- A walking operator holds the truck's handle here, one hand each side of the control pod.
- The handle is a steel tube, 25.4 mm across. Measured along it from the middle of the pod, the pod ends at 72 mm and the tube's bend begins at 192 mm.
- The pod's end is 42 mm across. A moulding mark on it, up to 15 mm from the tube's axis, should be hidden.
- The tube is one piece, bent to a hoop with two legs, and the grip's place is on its top bar. So the part goes on from a leg's foot, round bends of 60 mm radius.
- Indoor use with bare or gloved hands, all shift.
- 600 a year.

A hand needs a soft, thicker hold on a thin steel tube, and the part must travel round two bends to get there. A stiff moulded sleeve would jam in a 60 mm bend; a rubber one flexes through.

Extruded EPDM sleeve, cut to length, needs no mould. EPDM stands up to sweat and cleaning. The bore matches the 25.4 mm tube, and glue stops it from turning.

The outside is 34 mm, a wall of 4.3 mm, which fills the palm better than the bare tube. It also covers the mark on the pod's end, which reaches 15 mm from the axis against the grip's 17.

At 109 mm long it takes the width of a hand. It starts against the pod and ends 11 mm before the bend, so it lies on straight tube.

CAD program (FreeCAD, mm):

```python
"""Grip. z runs outward along the tube's axis; z = 0 is the pod's end, 72 mm from the middle of the pod."""

import FreeCAD as App
import Part
from FreeCAD import Vector

BAR_D = 25.4
GRIP_D, GRIP_END = 34, 181
POD_END = 72

piece = Part.makeCylinder(GRIP_D / 2, GRIP_END - POD_END)
piece = piece.cut(Part.makeCylinder(BAR_D / 2, GRIP_END - POD_END + 2, Vector(0, 0, -1)))

result = piece
Part.show(result)
```
